In a vacuum sensor head, two of these carry a slow spindle, and a third guards a thin signal wire where it passes through a steel crosspiece.

- Seat: 7 H7 bore in steel, 4.2 mm deep at the shallowest place.
- Spindle: 4.95 mm, steel, one turn at a time.
- Lower place: a pinion rests on the bush, 1 mm above the seat's face.
- Upper place: a retaining clip turns 1.1 mm from the seat's face.
- Radial load 8 N at most.
- No oil or grease; vacuum to 1e-8 mbar; bake at 130 °C.
- One part for all three places; 900 a year.

Running dry against steel in vacuum rules out plain metal on metal, and the speed is too low to need rolling bearings. PEEK bears the bake and slides dry. At 900 a year it is turned from rod, with seat and bore in one chucking so that they are concentric.

The body is 7.08 mm for a 7 mm seat, so it holds by its own grip, and 4 mm long to fit the shallowest place. Pressing in squeezes the bore. I turn it to 5.15 mm and expect about 5.06, which leaves the spindle some 0.1 mm of play on the diameter.

A 9 x 1 mm flange sets the depth. It carries the pinion below and leaves the clip 0.1 mm above. Over the full 5 mm length, 8 N on a 4.95 mm spindle is 0.3 MPa. A chamfer leads the body into its seat.

The model, in FreeCAD:

```python
"""Bush."""

import FreeCAD as App
import Part
from FreeCAD import Vector

EDGE = 0.3  # edge break
BUSH_D, BUSH_L, BUSH_FLANGE_D, BUSH_FLANGE_T = 7, 4, 9, 1
BUSH_GRIP, BUSH_BORE = 0.08, 5.15  # pressing in closes the bore to 5.06

flange = Part.makeCylinder(BUSH_FLANGE_D / 2, BUSH_FLANGE_T, Vector(0, 0, -BUSH_FLANGE_T))
body = Part.makeCylinder((BUSH_D + BUSH_GRIP) / 2, BUSH_L)
bush = flange.fuse(body).removeSplitter()

top_rim = [e for e in bush.Edges if abs(e.CenterOfMass.z - BUSH_L) < 1e-4]
bush = bush.makeChamfer(EDGE, top_rim)

bore = Part.makeCylinder(BUSH_BORE / 2, BUSH_FLANGE_T + BUSH_L + 2, Vector(0, 0, -BUSH_FLANGE_T - 1))
bush = bush.cut(bore)

result = bush
Part.show(result)
```
